Upper housing of a toy's gear motor, 40 x 40 on a block grid. The datum is the output axis; z counts from the block's underside.
- The base meets it at z = 10, with a lip inside to z = 15. Two 2 mm screws come from below at (±15.6, 0), with their tips at z = 14.6.
- The 10 mm nylon output shaft leaves through the top at z = 40, with 20 N of side load. Its wheel ends at z = 36.3. The shaft itself ends at z = 52.5, and its foot turns on a centre pin from z = 31.3.
- A 2 mm gear pin at (4.6, 9.3) ends at z = 38.4 ± 0.5 and needs support.
- The gear carrier's top, z = 23.2, must be held down. Gears reach from x = -8.5 to 12.9.
- The motor pinion at (-5.3, 10.1) ends at z = 28 and mustn't creep off.
- Studs 10 across and 4.5 high press into both x sides at z = 30. Four equal studs are needed on top, at ±10.
- A 2.2 mm cable leaves at the (-x, -y) corner, on the seam.
- 50,000 a year.

One ABS moulding does the work of housing, bearing plate and building block. It is 30 deep with walls of 1.5; two slides form the side sockets.

Each socket is 15 across with four ribs that grip a stud. The wall round it runs up to the roof inside, since the core couldn't draw past a closed cup. That leaves 27.4 between the sockets, enough for the gears.

The shaft runs in a boss under the roof, bored 10.2 so that nylon can swell. About 3.2 mm of it bears, with its middle at z = 38.4. A push at the shaft's end levers on the pin in its foot, so the boss takes 20 x (52.5 - 31.3) / (38.4 - 31.3) = 60 N: 60 / (10 x 3.2) = 1.9 MPa, still low for ABS. The gear pin's blind bore ends at z = 39.05, over the longest pin.

Four ribs hang down to the carrier and hold it. A post ends 0.3 over the pinion, so that it can't walk off. The screw bosses join the side walls and have pilots of 1.6 x 7. A notch at the seam lets the cable out.

The model, in CadQuery:

```python
"""Motor shell."""

import math
import cadquery as cq

PITCH = 20  # stud to stud, and the height of a brick
HALF = PITCH / 2
PLAY = 0.2  # a brick is so much smaller than its place on the grid
CORNER = HALF - PLAY / 2
FACE = PITCH - PLAY / 2  # middle of a 2 x 2 brick to its side
WALL = 1.5
ROOF = 1.8
EDGE = 0.5
DRAFT = 0.7
SLOPE = math.tan(math.radians(DRAFT))
STUD_D = 10
STUD_H = 4.5
STUD_EDGE = 0.4
RIB_GRIP = 0.02  # each rib and tube presses so far into a stud: some 12 N for a 2 x 2 brick, from moulds held to 0.02
LEAD_IN = 0.3
SET_BACK = 0.5  # ribs and tubes end so far inside the rim
RIB = 1.2
AXLE_D = 6
AXLE_ARM = 2.8
AXLE_PLAY = 0.05  # a cross bore is so much wider than an axle at its mouth
CROSS_D = AXLE_D + AXLE_PLAY
CROSS_FILLET = 0.5
BLOCK_H = 2 * PITCH
SEAM = HALF
CEILING = BLOCK_H - ROOF
SIDE_SOCKET_D = 15
SIDE_SOCKET_Z = BLOCK_H - HALF
SIDE_SOCKET_FLOOR = 15  # from the axis
SIDE_HOUSING = 1.3  # wall round the socket
SIDE_POCKET = (3.8, 8.4)  # depth, top above the socket's middle
NOTCH = (5, 2.4)  # cable exit: wide, high
NOTCH_ANGLE = 225
SCREW_X = 15.6
SCREW_BOSS_D = 4.2
PILOT = (1.6, 7)  # across, deep
LEDGE, LEDGE_Y = (2.8, 1.2), 11.2
GUIDE = (19, 2.4, 1.3)  # the base's ribs beside the cable: from the axis, where the notch starts too, long, thick
CAN_L = 15
CAN_Z = 7  # rear face of the motor can
CAN_FRONT = CAN_Z + CAN_L
CARRIER_T = 1.2
CARRIER_TOP = CAN_FRONT + CARRIER_T
PIN_D = 2
PIN_SCATTER = 0.5
PIN_BOSS_D = 4.4
PIN_TIGHT = 0.04
PIN_END_ROOM = PIN_SCATTER + 0.15  # over each pin, which is pressed to the floor of its hole in the carrier
SIDE_PIN_TOP = 38.4
STAGES = ((0.4, 10, 40, -0.3), (0.4, 11, 41, -0.3), (0.5, 10, 31, 0), (0.5, 10, 31, 0))
PINION_SHIFT = 0.3
MOTOR_CENTRES, CENTRES = [m * ((pinion + wheel) / 2 + PINION_SHIFT + shift) for m, pinion, wheel, shift in STAGES[:2]]
SIDE_PIN_ANGLE, MOTOR_ANGLE = 63.5, 175.5  # output to side pin, side pin to motor
WHEEL_Z = (23.5, 25.3, 28.4, 31.3)  # underside of each stage's wheel
WHEEL_W = (1.4, 2.7, 2.5, 5)
END_FLOAT = 0.3
BEARING_Z = WHEEL_Z[3] + WHEEL_W[3] + END_FLOAT  # the shell's two bearing bosses end here
PINION_L = 4.5
PINION_POST_D = 2.8
OUTPUT_D = 10
OUTPUT_PLAY = 0.2  # in the shell, with room for the nylon to swell


def polar(radius, angle):
    return cq.Vector(radius * math.cos(math.radians(angle)), radius * math.sin(math.radians(angle)), 0)


SIDE_PIN = polar(CENTRES, SIDE_PIN_ANGLE)
MOTOR_AXIS = SIDE_PIN + polar(MOTOR_CENTRES, MOTOR_ANGLE)
SCREWS = [(SCREW_X, 0), (-SCREW_X, 0)]


def outline(nx, ny, inset=0.0):
    """Plan of a block of nx by ny studs."""
    long, wide = nx * PITCH - PLAY - 2 * inset, ny * PITCH - PLAY - 2 * inset
    return cq.Sketch().rect(long, wide).vertices().fillet(CORNER - inset).reset()


def block(nx, ny, height, inset=0.0, edge=0.0, z=0.0):
    """The drafted body of a block, or with an inset the room inside it."""
    body = cq.Workplane("XY", origin=(0, 0, z)).placeSketch(outline(nx, ny, inset)).extrude(height, taper=DRAFT)
    if edge:
        body = body.faces(">Z").edges().fillet(edge)
    return body


def cross(d=CROSS_D, arm=AXLE_ARM + AXLE_PLAY):
    """Section of a cross bore or of an axle."""
    return (
        cq.Sketch()
        .rect(2 * d, arm)
        .rect(arm, 2 * d)
        .clean()
        .vertices(cq.selectors.BoxSelector((-arm, -arm, -1), (arm, arm, 1)))
        .fillet(CROSS_FILLET)
        .reset()
        .circle(d / 2, mode="i")
        .clean()
    )


def stud():
    bore = cq.Workplane(cq.Plane(hanging(STUD_H))).placeSketch(cross()).extrude(STUD_H, taper=DRAFT)
    return cq.Workplane(obj=post(STUD_D, STUD_H)).faces(">Z").edges().fillet(STUD_EDGE).cut(bore).val()


def grid(nx, ny, z=0.0):
    return [
        cq.Location(((i - (nx - 1) / 2) * PITCH, (j - (ny - 1) / 2) * PITCH, z)) for i in range(nx) for j in range(ny)
    ]


def blade(long, height, thick=RIB):
    """A drafted rib along x that stands on z = 0; thick is its size at the tip."""
    return cq.Workplane().rect(long, thick + 2 * height * SLOPE).extrude(height, taper=DRAFT).val()


def post(d, height):
    """A drafted round boss or hole that is d across at z = 0."""
    return cq.Solid.makeCone(d / 2, d / 2 - height * SLOPE, height)


def at(x, y, z=0.0):
    return cq.Location((x, y, z))


def turned(angle):
    """A turn about the z axis."""
    return cq.Location((0, 0, 0), (0, 0, 1), angle)


def hanging(z):
    """A place at height z from which a feature grows downward."""
    return cq.Location((0, 0, z), (1, 0, 0), 180)


def side_plane(side, x):
    """A plane at the side socket that looks toward the block's axis; its y is the block's z."""
    return cq.Plane(origin=(side * x, 0, SIDE_SOCKET_Z), xDir=(0, -side, 0), normal=(-side, 0, 0))


def side_pockets():
    """Plan of the two pockets that core out the wall over a side socket."""
    return (
        cq.Sketch()
        .push([(0, SIDE_POCKET[1] / 2)])
        .rect(SIDE_SOCKET_D, SIDE_POCKET[1])
        .reset()
        .circle(SIDE_SOCKET_D / 2 + RIB, mode="s")
        .vertices("not ((<X or >X) and >Y)")
        .fillet(PLAY)
        .reset()
    )


def side_housing():
    """The wall round a side socket, on the +x side; it runs up to the roof, so that the core draws out."""
    radius, inner = SIDE_SOCKET_D / 2 + SIDE_HOUSING, SIDE_SOCKET_FLOOR - SIDE_HOUSING
    rise, lean = CEILING - SIDE_SOCKET_Z, (CEILING - SIDE_SOCKET_Z) * SLOPE
    outside = (
        cq.Workplane(cq.Plane(origin=(inner, 0, CEILING), xDir=(0, 1, 0), normal=(1, 0, SLOPE)))
        .rect(2 * BLOCK_H, 2 * BLOCK_H)
        .extrude(BLOCK_H)
    )
    return (
        cq.Workplane(side_plane(1, FACE - WALL / 2))
        .moveTo(-radius, 0)
        .lineTo(-radius - lean, rise)
        .lineTo(radius + lean, rise)
        .lineTo(radius, 0)
        .threePointArc((0, -radius), (-radius, 0))
        .close()
        .extrude(HALF)
        .intersect(outside)
        .val()
    )


def screw_boss(height):
    """A boss at the +x wall that stands on z = 0 and is joined fully to that wall."""
    radius, end = SCREW_BOSS_D / 2 + height * SLOPE, FACE - WALL / 2
    return (
        cq.Workplane()
        .moveTo(SCREW_X, -radius)
        .lineTo(end, -radius)
        .lineTo(end, radius)
        .lineTo(SCREW_X, radius)
        .threePointArc((SCREW_X - radius, 0), (SCREW_X, -radius))
        .close()
        .extrude(height, taper=DRAFT)
        .val()
    )


def cable_notch():
    notch = cq.Workplane().box(HALF, *NOTCH, centered=(False, True, False))
    return notch.val().moved(turned(NOTCH_ANGLE) * at(GUIDE[0], 0, SEAM))


socket_deep, rib_long = FACE - SIDE_SOCKET_FLOOR, (SIDE_SOCKET_D - STUD_D + RIB) / 2
part = block(2, 2, BLOCK_H - SEAM, edge=EDGE, z=SEAM).cut(block(2, 2, CEILING - SEAM, WALL, z=SEAM))

for angle in (0, 180):
    part = part.union(side_housing().moved(turned(angle)))
    part = part.union(screw_boss(CEILING - SEAM).moved(turned(angle) * hanging(CEILING)))
    for y in (LEDGE_Y, -LEDGE_Y):
        place = turned(angle) * at(FACE - WALL - LEDGE[0] / 2 + LEAD_IN, y) * hanging(CEILING)
        part = part.union(blade(LEDGE[0], CEILING - CARRIER_TOP, LEDGE[1]).moved(place))  # holds the carrier down

for side in (1, -1):
    socket = side_plane(side, FACE)
    part = part.cut(post(SIDE_SOCKET_D, socket_deep).moved(socket.location))
    for angle in (0, 90, 180, 270):
        place = turned(angle) * at((STUD_D + rib_long) / 2 - RIB_GRIP - socket_deep * SLOPE, 0)
        rib = blade(rib_long, socket_deep - SET_BACK)
        part = part.union(rib.moved(socket.location * hanging(socket_deep) * place))
    part = part.cut(cq.Workplane(socket).placeSketch(side_pockets()).extrude(SIDE_POCKET[0]))

part = part.cut(cq.Workplane("XY", origin=(0, 0, SEAM)).pushPoints(SCREWS).circle(PILOT[0] / 2).extrude(PILOT[1]))

for place in grid(2, 2, BLOCK_H):
    part = part.union(stud().moved(place))

# keeps the pinion from walking off
pinion_post = post(PINION_POST_D, CEILING - WHEEL_Z[0] - PINION_L - END_FLOAT)
part = part.union(pinion_post.moved(at(MOTOR_AXIS.x, MOTOR_AXIS.y) * hanging(CEILING)))

# bearing bosses of the output shaft and the side pin
part = part.union(post(OUTPUT_D + 2 * WALL, CEILING - BEARING_Z).moved(hanging(CEILING)))
part = part.union(post(PIN_BOSS_D, CEILING - BEARING_Z).moved(at(SIDE_PIN.x, SIDE_PIN.y) * hanging(CEILING)))

bearings = cq.Workplane(cq.Plane(hanging(BEARING_Z)))
part = (
    part.copyWorkplane(bearings)
    .pushPoints([(0, 0)])
    .cskHole(OUTPUT_D + OUTPUT_PLAY, OUTPUT_D + 2 * LEAD_IN, 90, BLOCK_H - BEARING_Z)
)
part = (
    part.copyWorkplane(bearings)
    .pushPoints([(SIDE_PIN.x, -SIDE_PIN.y)])
    .cskHole(PIN_D + PIN_TIGHT, PIN_D + 2 * PLAY, 90, SIDE_PIN_TOP + PIN_END_ROOM - BEARING_Z)
)
part = part.cut(cable_notch())

result = part
```
